The power plugs on a walking robot's leg drives sit on the drives' rear covers, where knocks and cable pull can work them loose. Each needs a small guard.

1. The cover has a flat round boss, 52 mm across. Stay inside it.
2. M2.5 threads lie at ±17 mm from its centre, on one line.
3. The plug stands at the centre, 21 mm long on that same line and 9 mm wide. Its top is 8.6 mm above the boss.
4. The guard must stop the plug from backing out.
5. A cable up to 6 mm thick leaves the plug at right angles to the line of screws, to either side. Some plugs have two, one on each side.
6. Expect knocks of 100 N on top. The drive's cover gets warm.
7. 110 a year are needed, and they must come off with a hex key.

The guard is a bridge over the plug with a foot on each side. Its tunnel is 21.6 mm wide, 0.3 mm clear at each end of the plug, and 9.6 mm high, 1 mm clear over the plug. Both ends are open, so one piece suits a cable that leaves either way, or one each way.

Walls and feet are 2 mm thick, the roof is 3 mm thick and the bridge is 20 mm wide. A 100 N knock in mid-roof gives 270 N mm if the walls hold the roof's ends, and twice that if they don't. In a 2 mm roof that would be 20 or 40 MPa. PA12 bears about 45 MPa cold, but only about half of that at 80 °C, so on a warm cover 2 mm would be too thin. In the 3 mm roof the same knock gives 9 MPa, or 18 MPa if the walls don't hold its ends.

A roof that rested on the plug, in a tunnel 8.6 mm high, would pass a knock through plug and socket into the driver board. Hence the gap over the plug. The roof sags at most 0.3 mm cold and two to three times that warm, which its 1 mm of air allows. The plug sits 5 mm deep in its socket, so it can't back out through that 1 mm.

The feet reach 21 mm from the centre, inside the boss, with 3 mm holes for M2.5 screws. Printing from powder needs no mould at 110 a year. The nylon also insulates and gives a little under a blow.

The part in CadQuery (millimetres):

```python
"""Plug guard. Screwed over a drive's plug, it keeps that in and takes the knocks; z = 0 lies on the cover."""

import cadquery as cq

CLEARANCE = {2: 2.2, 2.5: 2.7, 3: 3.4, 4: 4.5, 5: 5.5, 6: 6.6, 8: 9}
COVER = 2
LEG_BOARD_T = 1.6
LEG_BOARD_GAP = 4.5  # from the board to the inside of the cover
SOCKET_H = 8
PLUG_L = 21
PLUG_H = 7
COVER_BOSS_T = 1.5
GUARD_T = 2
GUARD_ROOF = 3
GUARD_AIR = 1  # over the plug, so that a knock on the roof doesn't reach it
GUARD_W = 20
GUARD_SCREWS = [(-17, 0), (17, 0)]
PLAY = 0.3

half = PLUG_L / 2 + PLAY
height = LEG_BOARD_T + SOCKET_H + PLUG_H - LEG_BOARD_GAP - COVER - COVER_BOSS_T + GUARD_AIR
length = GUARD_SCREWS[1][0] - GUARD_SCREWS[0][0] + 8

flange = (
    cq.Workplane("XY")
    .box(length, GUARD_W, GUARD_T, centered=(True, True, False))
    .edges("|Z")
    .fillet(3)
)
hood = (
    cq.Workplane("XY")
    .box(2 * (half + GUARD_T), GUARD_W, height + GUARD_ROOF, centered=(True, True, False))
    .edges("|Y and >Z")
    .fillet(2)
)
plug_room = cq.Workplane("XY").box(2 * half, 2 * GUARD_W, height, centered=(True, True, False))
screw_holes = (
    cq.Workplane("XY")
    .pushPoints(GUARD_SCREWS)
    .circle((CLEARANCE[2.5] + PLAY) / 2)
    .extrude(GUARD_T)
)

result = flange.union(hood).cut(plug_room).cut(screw_holes)
```
